A robotic fish's tail shaft sticks out above and below a round-ended nose, and this part carries its turning to a rubber fin. From the shaft's axis and the nose's mid-height: the nose has a 13 mm radius and is 38 mm tall over its bushes, the stern's face is 15 mm ahead, and the shaft's 5 mm ends, with flats 3.96 mm apart and a 2 mm cross hole at 21.1 mm, reach from 19 to 23.1 mm up and down. The fin's root starts 21 mm aft, is 6 mm thick and gets clamped to 5.4 mm by a loose plate and two M3 screws 27.5 mm aft, 7.5 mm above and below; it swings 60° each way under water, may be blocked at 1.4 N m, and 500 are needed a year.

The part has to go over a shaft that is already in its bushes, so it is a fork with slotted arms. It slides on from astern, the flats take the torque, and two 2 mm cross pins stop it sliding off.

It is milled from 6061 aluminium and anodised. The fork opens 38.2 mm, 0.1 mm clear at each bush. Its arms are 4 mm thick and end in a 10 mm radius, 5 mm short of the stern. The web's inner face is 14 mm from the axis, 1 mm off the nose.

Behind the web I leave a single cheek, 25 mm tall and 3 mm thick. With the other side open, the fin lays on without force. If the full 1.4 N m bent the cheek across its two screw holes, the 18.2 mm left would see 1400 / (18.2 × 3² / 6) = 51 MPa, far below yield.

The part in CadQuery (millimetres):

```python
"""Yoke."""

import math
import cadquery as cq

M3_CLEAR = 3.4
NOSE_UP = 20.5
NOSE_DOWN = 15.5
BUSH_FLANGE_T = 1
SHAFT_END_D = 5
SHAFT_FLATS = 4
YOKE_R, ARM_T, END_PLAY = 10, 4, 0.1  # a gear inside the nose pushes the shaft up, and the lower arm takes that thrust on the flange of its bush
YOKE_Z = (NOSE_UP - NOSE_DOWN) / 2  # the nose's mid-height, above the level that NOSE_UP, NOSE_DOWN and ARM_Z are measured from; the part is drawn about mid-height
FORK = (NOSE_UP + NOSE_DOWN) / 2 + BUSH_FLANGE_T + END_PLAY
ARM_Z = [YOKE_Z + side * (FORK + ARM_T / 2) for side in (-1, 1)]
WEB_X, WEB_END, YOKE_BEVEL, YOKE_BLEND = 14, 20, 6, 15
TONGUE_H, TONGUE_END, CHEEK_T = 25, 33, 3
CROSS_PIN_D = 2
FIN_ROOT_X = 21
FIN_SET = 5.4
TONGUE_W = FIN_SET + 2 * CHEEK_T
FIN_SCREW_X, FIN_SCREW_Z = 27.5, (-7.5, 7.5)


def cross_holes(points, diameter):
    """Cutters for cross holes that run along y, at (x, z) points."""
    return (
        cq.Workplane("XZ")
        .workplane(offset=-2 * YOKE_R)
        .pushPoints(points)
        .circle(diameter / 2)
        .extrude(4 * YOKE_R)
    )


def yoke_plan(z):
    """The yoke from above: a drop round the tail shaft that blends into the tongue."""
    reach = math.hypot(WEB_END, TONGUE_W / 2)
    touch = math.atan2(TONGUE_W / 2, WEB_END) + math.acos(YOKE_R / reach)
    x, y = YOKE_R * math.cos(touch), YOKE_R * math.sin(touch)
    return (
        cq.Workplane("XY")
        .workplane(offset=z)
        .moveTo(x, y)
        .threePointArc((-YOKE_R, 0), (x, -y))
        .lineTo(WEB_END, -TONGUE_W / 2)
        .lineTo(TONGUE_END, -TONGUE_W / 2)
        .lineTo(TONGUE_END, TONGUE_W / 2)
        .lineTo(WEB_END, TONGUE_W / 2)
        .close()
    )


top = FORK + ARM_T
side = [(-YOKE_R - 1, top), (WEB_END - YOKE_BEVEL, top), (WEB_END, top - YOKE_BEVEL), (WEB_END, TONGUE_H / 2), (TONGUE_END, TONGUE_H / 2)]
profile = (
    cq.Workplane("XZ")
    .workplane(offset=-(YOKE_R + 1))
    .polyline([*side, *[(x, -z) for x, z in side[::-1]]])
    .close()
    .extrude(2 * (YOKE_R + 1))
)
window = cq.Workplane("XY", origin=(-YOKE_R, 0, 0)).box(
    WEB_X + YOKE_R, 2 * YOKE_R, 2 * FORK, centered=(False, True, True)
)
fin_seat = cq.Workplane("XY", origin=(FIN_ROOT_X, -FIN_SET / 2, 0)).box(
    TONGUE_END, TONGUE_W, TONGUE_H, centered=(False, False, True)
)
# the arms slide onto the shaft's flats from astern
shaft_slot = cq.Workplane("XY", origin=(SHAFT_END_D / 2 - 2 * YOKE_R, 0, 0)).box(
    2 * YOKE_R, SHAFT_FLATS, 2 * top, centered=(False, True, True)
)

yoke = (
    yoke_plan(-top)
    .extrude(2 * top)
    .edges("|Z")
    .filter(lambda e: abs(e.Center().x - WEB_END) < 0.01)
    .fillet(YOKE_BLEND)
    .intersect(profile)
    .cut(window)
    .cut(fin_seat)
    .cut(shaft_slot)
    .cut(cross_holes([(0, z - YOKE_Z) for z in ARM_Z], CROSS_PIN_D))
    .cut(cross_holes([(FIN_SCREW_X, z) for z in FIN_SCREW_Z], M3_CLEAR))
)

result = yoke
```
